Liquid that has passed through a quartz flow cell leaves by this piece, which closes the cell's end, seals it and turns the flow sideways into a 1/4-28 flat-bottom fitting for 1/16 inch tube, at 2 bar at most. With the channel as datum, x towards the fitting, z towards the cell and sizes in mm, the cell is 6 along x and 11 along y, with its long edges chamfered by 1, and its end stands 2 beyond the face that meets two 10 mm spacers; M4 screws run through these at (-11, 11) and (11, -11), and an O-ring of 2 x 1.5 seals the cell's end. The quartz may not carry the screws' load; the liquids are saline and detergent; 500 a year.

Since quartz chips under a clamp, the spacers have to meet the cap before the cell does. The cell's pocket is 2.15 deep for the 2 that enters it, which leaves 0.15 free. At the sides it leaves 0.1. Its corners have a radius of 1, for a 2 mm cutter, which leaves 0.1 at the ends of the cell's chamfers too; a radius of 1.6 would leave only 0.02 there, and a cell 0.05 over size would jam. Only the O-ring touches the cell's end: its seat, 5.2 across and 1 deep, leaves 1.15 for a 1.5 ring, a squeeze of 23%.

PPSU resists the liquids and machines cleanly. The block is 32 square, so the flat-bottom port and a 1.2 passage meet the channel's axis in one straight line from the side. The port sits 8 from the face that meets the spacers, in a height of 14, which gives the fitting's 9 mm head a full face. With the screws on a diagonal, the port passes between them with over 5 mm of wall. The pocket is milled from the open face, and the side holes are drilled in a jig.

The part in CadQuery (millimetres):

```python
"""Waste cap."""

import cadquery as cq

M4_HOLE = 4.5
PORT_D, PORT_PITCH, PORT_DEPTH, PASSAGE_D = 6.35, 0.907, 7.5, 1.2  # 1/4-28 UNF flat-bottom ports
CELL = (11, 6, 24)
CELL_SCREWS = [(-11, 11), (11, -11)]
SPACER_L = 20
CELL_GAP = 0.15
CELL_SEAT = (CELL[2] - SPACER_L) / 2 + CELL_GAP
MANIFOLD_W = 32
CAP_H = 14
SEAL_SEAT = (5.2, 1)
PORT_Z = -8
PORT_RUN_OUT = 1.5
PASSAGE_DEPTH = 8.6

core_r = round((PORT_D - PORT_PITCH) * 20) / 40
passage_r = PASSAGE_D / 2
tip = 0.6 * passage_r  # height of the drill point

# Block with the cell pocket, seal seat and screw holes
pocket = (
    cq.Workplane("XY")
    .rect(CELL[1] + 0.2, CELL[0] + 0.2)
    .extrude(-CELL_SEAT)
    .edges("|Z")
    .fillet(1)  # clears the ends of the cell's chamfers by 0.1
)
seal_seat = (
    cq.Workplane("XY", origin=(0, 0, -CELL_SEAT))
    .circle(SEAL_SEAT[0] / 2)
    .extrude(-SEAL_SEAT[1])
)
screw_holes = (
    cq.Workplane("XY")
    .pushPoints(CELL_SCREWS)
    .circle(M4_HOLE / 2)
    .extrude(-(CAP_H + 3))
)
cap = (
    cq.Workplane("XY")
    .rect(MANIFOLD_W, MANIFOLD_W)
    .extrude(-CAP_H)
    .edges("|Z")
    .fillet(3)
    .cut(pocket)
    .cut(seal_seat)
    .cut(screw_holes)
)

# Passage down from the cell
passage = (
    cq.Workplane("XZ")
    .polyline([
        (0, 0),
        (passage_r, 0),
        (passage_r, -PASSAGE_DEPTH),
        (0, -PASSAGE_DEPTH - tip),
    ])
    .close()
    .revolve(360, (0, 0), (0, 1))
)

# Waste port in the +X side, with its passage to the middle
face_x = MANIFOLD_W / 2
thread_x = face_x - (PORT_DEPTH - PORT_RUN_OUT)
floor_x = face_x - PORT_DEPTH
waste_port = (
    cq.Workplane("XZ", origin=(0, 0, PORT_Z))
    .polyline([
        (face_x, 0),
        (face_x, PORT_D / 2),
        (thread_x, PORT_D / 2),
        (thread_x, core_r),
        (floor_x, core_r),
        (floor_x, passage_r),
        (0, passage_r),
        (-tip, 0),
    ])
    .close()
    .revolve(360, (0, 0), (1, 0))
)

result = cap.cut(passage).cut(waste_port)
```
